Upper half of a drone's nose cover, over the flight electronics.
- Datum: centre plane x = 0; y forward from the frame's front face; z up from the seam with the lower half.
- The lower half is widest at x = ±195, at y = 62, where it is cut away for the arm roots, and reaches y = 156.
- Four M4 posts end at x = ±92, y = 27 and 97, z = 57.
- Two positioning antennas, 40 mm wide on M12 studs, stand at x = ±162, y = 21 with open sky above.
- Arm roots need the sides clear up to z = 33, from y = 61 backward.
- A hopper begins at y = -22 and lifts straight up past the cover.
- Height may reach z = 100.
- The electronics give off heat. They are sealed or lacquered, and the lower half drains. Sun, rain and hosing daily.
- Yearly need: 400.

Sun and rain point to ASA. Injection moulding gives screw seats, antenna decks and openings in one shot, where a thermoformed shell would need trimming and glued-in bosses on each of 400 pieces.

The wall is 2.5 mm over most of the cover. The slopes round the antenna decks need their own offset: inner faces set in by a full wall, and lowered by one wall at the deck and two at the foot, would leave 3.4 to 4.9 mm, which sinks. They are set in by 2.5 mm and lowered by only 1 mm, which leaves 2.5 to 2.7 mm. Most inside corners are rounded to 1.25 mm so the melt flows and the corners do not crack. The crown rises to z = 86; beside it two lower decks at z = 53 carry the antennas. The holes for their studs are 12.5 mm, since 12 mm would leave an M12 thread no play.

Each post gets a sunk well that keeps its screw head below the surface and leaves 2.5 mm under it. Two slots in the brow, about 35 x 10 mm, let heat out. They face forward, across the mould's opening, so each needs a slide and widens by a degree toward the front. The back is open and ends at about y = -18, short of the hopper. The sides are cut away over the arm roots.

The model, in build123d:

```python
"""Nose top, in the aircraft's coordinates: the nose points to -y.

The brief's datum lies at y = -295, z = 574, and its y runs the other way.
"""

import functools
import math
from build123d import *

CLEAR = {3: 3.4, 4: 4.5, 5: 5.5, 6: 6.6, 8: 9}
COVE, SMALL_COVE = 1.25, 0.6  # inside corners: half the wall; a quarter round the screw heads
SHELL_WALL = 2.5
NOSE_SEAM = 574
NOSE_BACK = -277
NOSE_SIDE_END = -356
NOSE_WAIST = [(88, -451), (158, -410), (174, -396), (190, -381), (199, -335), (192, -250)]
NOSE_EAVES = [(87, -449), (155, -406), (161, -378), (185, -367), (196, -333), (189, -250)]
EAVES_Z, BROW_Z, CROWN_Z, ANTENNA_Z, ANTENNA_AT = 612, 633, 660, 627, (162, -316)
NOSE_POSTS = [(x, y) for x in (-92, 92) for y in (-392, -322)]
POST_TOP = 631


def outline(points, plane=Plane.XY):
    """A face through the points (u, v) or (u, v, corner radius), on the plane."""
    corners, count = [], len(points)
    for k, p in enumerate(points):
        at, before, after = (Vector(q[0], q[1]) for q in (p, points[k - 1], points[(k + 1) % count]))
        if len(p) < 3 or not p[2]:
            corners.append((at,))
            continue
        a, b = (before - at).normalized(), (after - at).normalized()
        half = math.acos(a.dot(b)) / 2
        reach = p[2] / math.tan(half)
        corners.append((at + a * reach, at + (a + b).normalized() * (p[2] / math.sin(half) - p[2]), at + b * reach))
    edges = []
    for corner, following in zip(corners, corners[1:] + corners[:1]):
        if len(corner) == 3:
            edges.append(Edge.make_three_point_arc(*corner))
        if (following[0] - corner[-1]).length > 1e-6:
            edges.append(Edge.make_line(corner[-1], following[0]))
    face = Face(Wire(edges))
    return plane * (face if face.normal_at().Z > 0 else -face)


def both(half):
    """The whole of an outline that is symmetric about u = 0."""
    return list(half) + [(-p[0], *p[1:]) for p in reversed(half) if p[0]]


def rect(u0, u1, v0, v1, r=0):
    return [(u0, v0, r), (u1, v0, r), (u1, v1, r), (u0, v1, r)]


def inset(points, by):
    """The outline moved inward; corner radii follow."""
    if not by:
        return list(points)
    flat = [Vector(p[0], p[1]) for p in points]
    turn = math.copysign(1, sum(a.cross(b).Z for a, b in zip(flat, flat[1:] + flat[:1])))
    moved = []
    for k, p in enumerate(points):
        a, b = (flat[k] - flat[k - 1]).normalized(), (flat[(k + 1) % len(flat)] - flat[k]).normalized()
        at = flat[k] + Vector(-a.Y - b.Y, a.X + b.X) * (turn * by / (1 + a.dot(b)))
        moved.append((at.X, at.Y, max(p[2] - by * turn * math.copysign(1, a.cross(b).Z), 0.5) if len(p) > 2 and p[2] else 0))
    return moved


def at_x(x):
    """u is y, v is z, the normal +x."""
    return Plane.YZ.offset(x)


def at_y(y):
    """u is x, v is z, the normal -y."""
    return Plane.XZ.offset(-y)


def at_z(z):
    return Plane.XY.offset(z)


def lofted(levels, plane=at_z):
    """A ruled solid through (height, outline) pairs."""
    return Solid.make_loft([outline(points, plane(h)).outer_wire() for h, points in levels], ruled=True)


def spun(points, axis=Axis.Z):
    """A solid of revolution from (radius, height) points."""
    return Solid.revolve(outline(points, Plane.XZ), 360, Axis.Z).moved(Plane(axis.position, z_dir=axis.direction).location)


def rod(d, start, end):
    way = Vector(end) - Vector(start)
    return Solid.make_cylinder(d / 2, way.length, Plane(start, z_dir=way))


def creases(part, hollow=True, over=28):
    """The edges at which faces meet in a hollow, or else in a ridge, and turn by more than so many degrees."""
    normals, found = {}, []
    for face in part.faces():
        for edge in face.edges():
            normal = face.normal_at(edge @ 0.5)
            other = normals.setdefault(edge, normal)
            if normal.get_angle(other) > over and (normal.cross(edge % 0.5).dot(other) > 0) == hollow:
                found.append(edge)
    return ShapeList(found)


def drilled(d, depth, spots, way):
    """Plain holes from each spot along the way."""
    add([rod(d, spot, Vector(spot) + Vector(way).normalized() * depth) for spot in spots], mode=Mode.SUBTRACT)


UP = (0, 0, 1)
DOWN = (0, 0, -1)


@functools.cache
def nose_top_body(wall=0):
    """Outside of the upper nose shell, or with a wall the room under it."""
    def tier(levels):
        return lofted([(z, inset(both(plan), wall)) for z, plan in levels])

    brow = [(86, -447.5), (157, -378), (141, -346), (141, -252)]
    crown = [(85, -446), (118, -402), (118, -254)]
    foot, deck = [(120, -362), (184, -358), (194, -332), (187, -251)], [(118, -346), (176, -344), (185, -328), (176, -253)]

    def plinth(z):
        """Plan of the slopes round the antenna decks at a height."""
        rise = (z - EAVES_Z + 1) / (ANTENNA_Z - EAVES_Z + 1)
        return [(x0 + (x1 - x0) * rise, y0 + (y1 - y0) * rise) for (x0, y0), (x1, y1) in zip(foot, deck)]
    with BuildPart() as hump:
        add(tier([(600, crown), (CROWN_Z + 5, [(82, -443), (114, -400), (114, -254)])]))
        with BuildSketch(at_x(-150)):
            with BuildLine():
                arc = ThreePointArc((-456 + wall, 622 - wall), (-400, CROWN_Z - 9 - wall), (-335, CROWN_Z - wall))
                Polyline(arc @ 1, (-240, CROWN_Z - 16 - wall), (-240, 590), (-456 + wall, 590), arc @ 0)
            make_face()
        extrude(amount=300, mode=Mode.INTERSECT)
    with BuildPart() as body:
        add(tier([(NOSE_SEAM, NOSE_WAIST), (EAVES_Z - wall, NOSE_EAVES)]))
        add(tier([(600, brow), (BROW_Z - wall, [(x - 1.5, y + 1.5) for x, y in brow])]))
        # Inside, the slopes are lowered by 0.4 of the wall only, which leaves them 2.5 to 2.7 thick
        add(tier([(z - wall, plinth(z - 0.6 * wall)) for z in (EAVES_Z - 1, ANTENNA_Z)]))
        add(hump.part)
        if wall:
            fillet([e for e in creases(body.part, hollow=False) if e.center().Z > NOSE_SEAM + 1 and e.center().Y < NOSE_BACK], COVE)
        else:
            fillet(creases(body.part), COVE)
    return body.part


def nose_vents(start=-440, end=-374):
    """The two slots in the brow, opening out by a degree toward the front."""
    out = (end - start) * math.tan(math.radians(1))
    return [lofted([(start, rect(s * (113 - out), s * (148 + out), 617 - out, 627 + out)), (end, rect(s * 113, s * 148, 617, 627))], at_y) for s in (1, -1)]


def nose_wells(wall=0):
    """Sunk seats for the four screws; with a wall, the bosses round them."""
    return [spun([(0, POST_TOP + SHELL_WALL - wall), (5 + wall, POST_TOP + SHELL_WALL - wall, SMALL_COVE + wall), (6 + wall, 675), (0, 675)], Axis((x, y, 0), UP)) for x, y in NOSE_POSTS]


def nose_top_openings():
    """What is left open at the back, and over the arm roots."""
    return [lofted([(560, rect(-220, 220, NOSE_BACK + 1, -200)), (680, rect(-220, 220, NOSE_BACK - 1, -200))]),
            lofted([(570, rect(-220, 220, NOSE_SIDE_END, -210)), (607, rect(-220, 220, NOSE_SIDE_END + 1, -210))])]


@functools.cache
def nose_top_room():
    with BuildPart() as room:
        add(nose_top_body(SHELL_WALL))
        add(nose_wells(SHELL_WALL), mode=Mode.SUBTRACT)
        fillet([e for e in creases(room.part, hollow=False) if e.is_closed], COVE)  # roots of the bosses
    return room.part


with BuildPart() as shell:
    add(nose_top_body())
    add([nose_top_room(), *nose_wells(), *nose_top_openings(), *nose_vents()], mode=Mode.SUBTRACT)
    drilled(CLEAR[4], SHELL_WALL, [(x, y, POST_TOP) for x, y in NOSE_POSTS], UP)
    drilled(12.5, SHELL_WALL, [(s * ANTENNA_AT[0], ANTENNA_AT[1], ANTENNA_Z) for s in (1, -1)], DOWN)  # play for the M12 studs

result = shell.part
```
